- Needed: 1,000,000 a year, one in each network socket, to hold eight contact springs at their roots while a plug lifts their free ends.
- Datum: the socket's axis and front face, in mm.
- Springs: 1.02 pitch, alternately 0.6 and 2.6 above the axis. Each has a flat shank, 1.5 wide and 0.35 thick, at depth 13.4 to 14.8, then a 0.45 wide tail.
- The tails are soldered into a board, front face at 15.2, with the springs already in place.
- Eight other pins stand 0.5 out of the board's front, 6.6 above and below the axis.
- Housing: a bay 11.8 wide, 3.35 to 6.9 high, from depth 1.2, opening rearward at 0.5 degrees a side. From depth 13.2 the room reaches down to -2.05.
- Load: 2.2 N up on each spring at depth 6.2, for years, at up to 60 °C.
- V-0.

Eight springs lift with 8 × 2.2 = 17.6 N, about 8 mm in front of the middle of their shanks. A block only 1.8 deep would have to resist that moment as a couple of nearly 80 N. So I add two rails that run forward to depth 1.4 and lie against the bay's roof. They have the bay's own draft, so they touch along their whole length.

The load is permanent and solder heat comes close, which calls for a stiff plastic that creeps little: PBT with 30% glass, V-0, injection moulded.

The shanks sit in closed slots, 1.42 wide for 1.5, so they are gripped by 0.08 and need no other fastening. Each slot narrows at 14.8 to the tail's width; the shank's shoulders stop there, which sets every spring to the same depth.

The block's upper rear edge is stepped back by 0.7 to clear the pins. Slots and rails all point along one axis, so a two-plate mould makes the part.

The part in FreeCAD (millimetres):

```python
"""Contact carrier."""

from math import radians, tan
import FreeCAD as App
import Part
from FreeCAD import Vector

draft = 0.5
gap = 0.1
play = 0.2
face_t = 1.2
pitch = 1.02
pin_x = {pin: (pin - 4.5) * pitch for pin in range(1, 9)}
wall_z = -0.4
bay_w, bay_z0, bay_z1 = 11.8, 3.35, 6.9  # the carrier's bay
board_t = 1.6
board_y = 15.2
tail_l = 0.5
relief_y = board_y - tail_l - play
spring_t = 0.35
spring_w = 0.45
root_w = 1.5
root_y = 13.4
shank_y = 14.8
high_z = 2.6
low_z = 0.6
tail_z = {pin: low_z if pin % 2 else high_z for pin in pin_x}
rail_w, grip = 0.9, 0.08
row_z = 6.6
idc_t = 0.5


def grow(length, angle=draft):
    return length * tan(radians(angle))


def drafted(w, h, small_y, big_y, x=0, z=0):
    """A prism of w x h at small_y, which widens toward big_y, centred on (x, z)."""
    length = abs(big_y - small_y)
    (y0, g0), (y1, g1) = sorted([(small_y, 0), (big_y, grow(length))])
    return Part.makeWedge(
        x - w / 2 - g0, y0, z - h / 2 - g0, z - h / 2 - g1, x - w / 2 - g1,
        x + w / 2 + g0, y1, z + h / 2 + g0, z + h / 2 + g1, x + w / 2 + g1,
    )


def carrier_slot():
    half, root = spring_w / 2, (root_w - grip) / 2
    side = [
        (half, board_y),
        (half, shank_y),
        (root - play, shank_y),
        (root, shank_y - play),
        (root, root_y),
    ]
    outline = side + [(-x, y) for x, y in reversed(side)]
    points = [Vector(x, y, -spring_t / 2) for x, y in outline]
    face = Part.Face(Part.makePolygon(points + points[:1]))
    return face.extrude(Vector(0, 0, spring_t))


rail_x = (bay_w - play - rail_w) / 2

# A block against the board, stepped to clear the upper row of the board's other pins
carrier = drafted(bay_w, bay_z1 - wall_z, board_y, root_y, z=(bay_z1 + wall_z) / 2)
carrier = carrier.cut(
    Part.makeBox(2 * bay_w, board_t, board_t, Vector(-bay_w, relief_y, row_z - idc_t))
)
slot = carrier_slot()
for pin in pin_x:
    carrier = carrier.cut(slot.translated(Vector(pin_x[pin], 0, tail_z[pin])))

# Two rails, which take the springs' force into the bay's roof
for x in (-rail_x, rail_x):
    carrier = carrier.fuse(
        drafted(rail_w, bay_z1 - bay_z0 - gap, face_t + play, root_y, x, (bay_z0 + gap + bay_z1) / 2)
    )

result = carrier.removeSplitter()
Part.show(result)
```
